An optical encoder is built up on the rear of a small servo motor. This base sets its boards square and central to the shaft. Datum: the motor bracket's rear face z 0, shaft axis, X toward the leads; mm.
- Bracket: nose 18 across and 2.5 high; hole 2.05 across and 2.6 deep at (15.3, 0), for turning position.
- M2 screws into the bracket at (0, ±15.3).
- Screw heads on it, 4 across and 1.8 high, at (0, ±11.2).
- A hub 8.4 across turns in the middle.
- On top, at z 6: a detector board with M1.6 × 5 screws at radius 15.6, ±108°, 1 thick; a light holder with two 1.5 pegs, 1.2 long, at radius 14.4, ±38°.
- Solder tails hang 0.8 below the board at x −15.7.
- Room: radius 16.4; 17.5 within 10° of +X and from ±75° to ±115°.
- About 80 °C; 30,000 yearly.

The base carries almost no load, but its two faces must be parallel and its bore central. I cast it in A380, turn both faces and the nose's bore, and drill the rest in a jig. The dowel's hole is then reamed to 1.99 mm, and the two M1.6 holes, drilled 1.25 mm, are tapped. 

The bore is 18.02 mm, a close fit on the nose, and a pressed 2 mm dowel fixes the turning position. Pockets 2 mm deep swallow the screw heads. The middle opening leaves the hub at least 0.4 mm all round.

The body is a 32 mm disc. The M2 and M1.6 screws lie near its edge, so arms 3.6 mm wide join each pair and carry the metal out past the holes. On the side of the solder tails the disc is cut flat at 14.4 mm, which leaves them about 1 mm. The 6 mm height gives the M1.6 screws 4 mm of depth.

The part in FreeCAD (millimetres):

```python
"""Encoder base."""

import FreeCAD as App
import Part
from FreeCAD import Vector
from math import copysign, cos, radians, sin, sqrt, tan

FRAME = 38
LEAD_IN = 0.3
CAST_DRAFT = 1
CORE_DRAFT = 3
STOCK = 0.4
SEAT_PLAY = 0.02
NOSE_D, NOSE_H = 18, 2.5  # the rear bearing's boss stands out behind and centres the encoder
RETAINER_AT = 11.2
BASE_H, BASE_D, BASE_FLAT, BASE_GROOVE, HEAD_POCKET_D, HEAD_POCKET_H = 6, 32, 14.4, (10.8, 12.9, 3), 4.6, 2
POST_AT, POST_D, M2_CLEAR = 15.3, 4.1, 2.2
DOWEL_SEAT = 1.99
PEG_AT = 14.4
PEG_ANGLES = (-38, 38)
PEG_HOLE = 1.6
HUB_D = 8.4
TRIM_AT = 15.6
TRIM_ANGLES = (108, -108)
TRIM_D = 1.6
ARM_W = 3.6
OUTLINE_R = 1  # rounds the corners on the rim


def polar(r, angle):
    return r * cos(radians(angle)), r * sin(radians(angle))


def lean(angle, length):
    return length * tan(radians(angle))


POSTS = [(0, POST_AT), (0, -POST_AT)]
RETAINER_SCREWS = [(0, RETAINER_AT), (0, -RETAINER_AT)]
TRIM_SCREWS = [polar(TRIM_AT, a) for a in TRIM_ANGLES]
PEGS = [polar(PEG_AT, a) for a in PEG_ANGLES]


def half_section(points, rounded=(), radius=0):
    """A profile of (radius, z) to revolve, with the corners of the given numbers rounded."""
    corners = [Vector(r, 0, z) for r, z in points]
    enter, leave, arcs = list(corners), list(corners), {}
    for k in rounded:
        p = corners[k]
        u = (corners[k - 1] - p).normalize()
        v = (corners[(k + 1) % len(corners)] - p).normalize()
        half = u.getAngle(v) / 2
        enter[k] = p + u * (radius / tan(half))
        leave[k] = p + v * (radius / tan(half))
        middle = p + (u + v).normalize() * (radius / sin(half) - radius)
        arcs[k] = Part.Arc(enter[k], middle, leave[k]).toShape()
    edges = []
    for k in range(len(corners)):
        edges.append(Part.LineSegment(leave[k - 1], enter[k]).toShape())
        if k in arcs:
            edges.append(arcs[k])
    return Part.Face(Part.Wire(edges))


def revolved(profile):
    return profile.revolve(Vector(0, 0, 0), Vector(0, 0, 1), 360)


def pocket_outline(x, y, r, z):
    """The slot around a retainer screw's head, open towards the centre."""
    near, end = y * 0.8, copysign(r, y)
    a, b = Vector(x - r, near, z), Vector(x + r, near, z)
    c, d = Vector(x + r, y, z), Vector(x - r, y, z)
    return Part.Wire([
        Part.Arc(a, Vector(x, near - end, z), b).toShape(),
        Part.LineSegment(b, c).toShape(),
        Part.Arc(c, Vector(x, y + end, z), d).toShape(),
        Part.LineSegment(d, a).toShape(),
    ])


def base_room():
    """What the die's core forms: the seat for the bracket's nose, the hub's way, a groove, and pockets for the retainer screws' heads"""
    (inner, outer, deep), seat, floor, hole = BASE_GROOVE, NOSE_D / 2 - STOCK, NOSE_H + LEAD_IN - STOCK, HUB_D / 2 + 0.4
    flare = lean(2 * CORE_DRAFT, deep + STOCK)
    core = revolved(half_section([(0, -STOCK), (seat, -STOCK), (seat - lean(CORE_DRAFT, floor), floor), (hole + lean(CORE_DRAFT, BASE_H), floor), (hole, BASE_H + STOCK), (0, BASE_H + STOCK)]))
    groove = revolved(half_section([(inner - flare, -STOCK), (inner, deep), (outer, deep), (outer + flare, -STOCK)], (1, 2), 0.6))
    pockets = []
    for x, y in RETAINER_SCREWS:
        r = HEAD_POCKET_D / 2
        wide = r + lean(CORE_DRAFT, HEAD_POCKET_H + STOCK)
        pockets.append(Part.makeLoft([pocket_outline(x, y, wide, -STOCK), pocket_outline(x, y, r, HEAD_POCKET_H)], True, True))
    return core.multiFuse([groove, *pockets])


def rim_fillet(at, r, side):
    """Centre of the fillet between the rim and a circle standing out of it, on its counterclockwise (1) or clockwise (-1) side."""
    reach, away = BASE_D / 2 + OUTLINE_R, r + OUTLINE_R
    along = (reach**2 - away**2 + at.Length**2) / (2 * at.Length)
    across = side * sqrt(reach**2 - along**2)
    u = Vector(at).normalize()
    return u * along + Vector(-u.y, u.x, 0) * across


def casting_outline(z, inset):
    """The casting's outline at a height, drawn in by its draft."""
    rim, dowel = Vector(0, 0, 0), Vector(POST_AT, 0, 0)
    post, screw = Vector(*POSTS[0], 0), Vector(*TRIM_SCREWS[0], 0)
    corner_x = OUTLINE_R - BASE_FLAT
    corner = Vector(corner_x, sqrt((BASE_D / 2 - OUTLINE_R)**2 - corner_x**2), 0)
    # centres and radii of tangent arcs, counterclockwise; hollow ones have a negative radius
    upper = [
        (rim_fillet(dowel, POST_D / 2, 1), -OUTLINE_R),
        (rim, BASE_D / 2),
        (rim_fillet(post, ARM_W / 2, -1), -OUTLINE_R),
        (post, ARM_W / 2),
        (screw, ARM_W / 2),
        (rim_fillet(screw, ARM_W / 2, 1), -OUTLINE_R),
        (rim, BASE_D / 2),
        (corner, OUTLINE_R),
    ]
    lower = [(Vector(c.x, -c.y, 0), r) for c, r in reversed(upper)]
    arcs = [(dowel, POST_D / 2)] + upper + lower

    # outward normals where each arc meets the next one, or the line to it
    normals = []
    for (c1, r1), (c2, r2) in zip(arcs, arcs[1:] + arcs[:1]):
        d = c2 - c1
        if r1 == r2:
            normals.append(Vector(d.y, -d.x, 0).normalize())
        else:
            normals.append(d * (1 / (r1 - r2)))

    edges = []
    lift = Vector(0, 0, z)
    for k, (c, r) in enumerate(arcs):
        a, b = normals[k - 1], normals[k]
        c, size = c + lift, r - inset
        edges.append(Part.Arc(c + a * size, c + (a + b).normalize() * size, c + b * size).toShape())
        next_c, next_r = arcs[(k + 1) % len(arcs)]
        if next_r == r:
            edges.append(Part.LineSegment(c + b * size, next_c + lift + b * size).toShape())
    return Part.Wire(edges)


def base_casting():
    """The encoder base as it leaves the die, parted at its underside."""
    bottom = casting_outline(-STOCK, 0)
    top = casting_outline(BASE_H + STOCK, lean(CAST_DRAFT, BASE_H + 2 * STOCK))
    return Part.makeLoft([bottom, top], True, True).cut(base_room())


def base_seat_profile():
    """The bore that pilots on the rear bracket's nose."""
    seat, floor = (NOSE_D + SEAT_PLAY) / 2, NOSE_H + LEAD_IN
    return [(seat + LEAD_IN, 0), (seat, LEAD_IN), (seat, floor), (HUB_D / 2, floor)]


base = base_casting()
base = base.common(revolved(half_section([(FRAME, 0), *base_seat_profile(), (HUB_D / 2, BASE_H), (FRAME, BASE_H)])))
holes = []
for places, d in ((POSTS, M2_CLEAR), (TRIM_SCREWS, TRIM_D), (PEGS, PEG_HOLE), ([(POST_AT, 0)], DOWEL_SEAT)):
    for x, y in places:
        holes.append(Part.makeCylinder(d / 2, BASE_H, Vector(x, y, 0)))
base = base.cut(holes)

result = base.removeSplitter()
Part.show(result)
```
